- One sheet of the toothed cores in a stepper motor's rotor; four cores, each 11.5 mm thick, share 1.9 N m.
- Datum: the rotor axis.
- Stator: bore 35 mm, eight poles 45° apart, teeth 0.8 wide; radial gap 0.05 mm. Two phases, 200 steps a turn.
- Shaft: knurled, 11.18 mm over the crests.
- Ring magnets, 31 mm outside and 11.5 inside, lie against the cores' ends.
- Each core is 22 of these sheets and one end sheet, a separate part. It is pierced right through, 1.6 mm, to take the last pegs, so none stands out of the core's end.
- Some cores stand half a tooth round from the others. The assembly tool sets this by the tooth gaps.
- Sheets may be stacked in any matching position, and teeth must still line up.
- The stator's own sheets, 0.5 mm thick, are stamped, and their 35 mm centres are otherwise scrap.
- 8.8 million a year.

Two phases give four steps a tooth, so 200 steps need 50 teeth. The gaps are 1.4 mm wide at the rim, which leaves tips of 0.8 to match the stator's. They are 0.9 deep and taper to 0.55 at the root, so each tooth is thicker at its base.

The sheet is 0.5 mm electrical steel, blanked from the stator sheet's scrap centre in the same progressive die. The finished size is 34.9 in a 35 bore, so there is little stock, and the stacked rotor is ground to size.

Five half-sheared pegs hold the sheets together. They stand 72° apart, exactly ten teeth, so the teeth line up in any of the five positions. The hole is a plain 11.1 mm, 0.08 under the knurl. It needs no key, because the tool clocks each core by its tooth gaps.

CAD program (build123d, mm):

```python
"""Rotor lamination."""

from functools import cache
from math import cos, radians, sin
from build123d import *

SHEET = 0.5
PEG_D, PEG_H, PEG_GRIP = 1.6, 0.25, 0.02  # half-sheared interlock
BORE = 35  # honed to H5
ROTOR_GAP_W = 1.4
GAP_ROOT, GAP_DEPTH, GAP_LAND = 0.55, 0.9, 0.3  # the flanks start parallel at the tips
AIR_GAP = 0.05
ROTOR_D = BORE - 2 * AIR_GAP
ROTOR_TEETH = 50  # 200 full steps a turn
ROTOR_HOLE_D = 11.1
ROTOR_PEGS, ROTOR_PEG_R = 5, 11  # ten teeth apart, so the teeth line up whichever way a sheet fits
ON_PLANE = (Align.CENTER, Align.CENTER, Align.MIN)


def turned(x, y, angle):
    """The point x, y turned about the axis."""
    c, s = cos(radians(angle)), sin(radians(angle))
    return x * c - y * s, x * s + y * c


def rounded_polygon(corners):
    """A face from corners (x, y, radius)."""
    with BuildSketch() as shape:
        Polygon(*[c[:2] for c in corners], align=None)
        for x, y, radius in corners:
            if radius:
                fillet(shape.vertices().sort_by_distance((x, y, 0))[0], radius)
    return shape.sketch


def gap_corners(tip, width, way):
    """The gap between two teeth whose tips lie at x = tip; it goes into the metal along way."""
    side = [(-GAP_DEPTH / 2, width / 2), (GAP_LAND, width / 2), (GAP_DEPTH, GAP_ROOT / 2)]
    return [(tip + way * x, -way * y, 0) for x, y in side + [(x, -y) for x, y in reversed(side)]]


ROTOR_PEG_PLACES = [turned(ROTOR_PEG_R, 0, k * 360 / ROTOR_PEGS) for k in range(ROTOR_PEGS)]


@cache
def rotor_profile():
    gap = rounded_polygon(gap_corners(ROTOR_D / 2, ROTOR_GAP_W, -1))
    with BuildSketch() as profile:
        Circle(ROTOR_D / 2)
        with PolarLocations(0, ROTOR_TEETH):
            add(gap, mode=Mode.SUBTRACT)
        Circle(ROTOR_HOLE_D / 2, mode=Mode.SUBTRACT)
    return profile.sketch


profile = rotor_profile()
pegs = ROTOR_PEG_PLACES
end = False

with BuildPart() as sheet:
    extrude(profile, amount=SHEET)
    with Locations(*pegs):
        Cylinder(PEG_D / 2, SHEET if end else PEG_H, align=ON_PLANE, mode=Mode.SUBTRACT)
    if not end:
        with Locations(*[(x, y, SHEET) for x, y in pegs]):
            Cylinder((PEG_D + PEG_GRIP) / 2, PEG_H, align=ON_PLANE)

result = sheet.part
```
